- One arm of a hydraulic pipe clamp swings on this pin.
- All positions are from the pin's middle, equal on both sides.
- Two fixed cheeks hold its ends: from 62.5 to 82.5 mm, bored 30 H7, with 21 mm of metal round each bore.
- The arm runs on two greased bushes of 30 mm bore, from 34 to 58 mm. Between them the arm has a closed tube of 36 mm bore.
- Nothing may stand out beyond the cheeks' outer faces.
- Load: 58 kN across the pin at full grip, shared by both bushes. The arm swings through 26.5 degrees.
- The pin must neither turn nor creep out, and must come out for service.
- Mud and rain; greased with a hand gun from one end.
- 400 a year.

Each bush passes 29 kN to a cheek whose middle is 26.5 mm further out. That bends the pin by 0.77 kNm, or 290 MPa at 30 mm diameter. Structural steel would have little in hand, so the pin is 42CrMo4 bright bar with turned ends, ground to 0.06 mm under size.

It is 165 mm long, flush with both cheeks. A head or end plate would stand out, so a set screw through each cheek's edge drops into a groove 9 mm wide and 1.5 mm deep. The groove stops creeping, the tightened screws stop turning, and the pin slides out once they are backed off.

One nipple serves both bushes. It sits in a well 18 mm wide and 11 deep in one end. The grease way comes out 27 mm from the middle, in the tube between the bushes, so grease fills that room and reaches each bush from inside.

Its 4 mm side hole lies where the pin bends most. On the stretched side it would raise the 290 MPa nearly threefold, to about 800 MPa; quenched and tempered 42CrMo4 yields at 750 MPa, and the pin could crack. The hole is out of sight once the pin is in, so the nipple's end has a punch mark, 2 mm wide, in line with the hole. The fitter sets that mark a quarter turn from the set screws, which lie in line with the load, so that the hole is neither stretched nor pressed by the bending.

The part in CadQuery (millimetres):

```python
"""Pivot pin."""

import math
import cadquery as cq


def tan(degrees):
    return math.tan(math.radians(degrees))


SIDES = (-1, 1)
M8_FINE_D, M8_FINE_DEPTH = 8, 8
PIN_PLAY = 0.06  # comes off every pin
DRILL_POINT = 0.5 / tan(70)  # of the diameter

NIPPLE_WELL_D, NIPPLE_WELL, GREASE_D = 18, 11, 7
SIDE_HOLE_D = 4
CHEEK_T = 20
CHEEK_GAP = 125
CHEEK_X = CHEEK_GAP / 2 + CHEEK_T
PIVOT_PIN_D = 30
ARM_GAP = 66
LOCK_GROOVE_W = 9
LOCK_GROOVE_DEPTH = 1.5
MARK_D, MARK_R = 2, 11.5  # between the nipple's well and the end's chamfer


def pin_r(d):
    return (d - PIN_PLAY) / 2


def greaseway(z, reach, r):
    """The well and thread for a nipple in a pin's end at z, and the grease way from there to the pin's side."""
    well_floor = z - NIPPLE_WELL
    thread_end = well_floor - M8_FINE_DEPTH
    bore_end = z - reach - 4
    bore = (
        cq.Workplane("XZ")
        .polyline([
            (0, z),
            (NIPPLE_WELL_D / 2, z),
            (NIPPLE_WELL_D / 2, well_floor),
            (M8_FINE_D / 2, well_floor),
            (M8_FINE_D / 2, thread_end),
            (GREASE_D / 2, thread_end),
            (GREASE_D / 2, bore_end),
            (0, bore_end - DRILL_POINT * GREASE_D),
        ])
        .close()
        .revolve(360, (0, 0, 0), (0, 1, 0))
    )
    side_hole = cq.Workplane("YZ", origin=(0, 0, z - reach)).circle(SIDE_HOLE_D / 2).extrude(r + 1)
    return bore.union(side_hole)


def locked_pin(d, half, *screws):
    """A flush pin, with a groove for each screw that holds it."""
    body = (
        cq.Workplane("XY", origin=(0, 0, -half))
        .circle(pin_r(d))
        .extrude(2 * half)
        .faces("<Z or >Z")
        .edges()
        .chamfer(1)
    )
    for z in screws:
        groove = (
            cq.Workplane("XY", origin=(0, 0, z - LOCK_GROOVE_W / 2))
            .circle(d)
            .circle(d / 2 - LOCK_GROOVE_DEPTH)
            .extrude(LOCK_GROOVE_W)
        )
        body = body.cut(groove)
    return body


pin = locked_pin(PIVOT_PIN_D, CHEEK_X, *[side * (CHEEK_X - CHEEK_T / 2) for side in SIDES])
pin = pin.cut(greaseway(CHEEK_X, CHEEK_X - ARM_GAP / 2 + 6, pin_r(PIVOT_PIN_D)))

# punched in line with the side hole; fitted a quarter turn from the set screws
mark = cq.Solid.makeCone(MARK_D / 2, 0, MARK_D / 2, cq.Vector(MARK_R, 0, CHEEK_X), cq.Vector(0, 0, -1))

result = pin.cut(cq.Workplane(obj=mark))
```
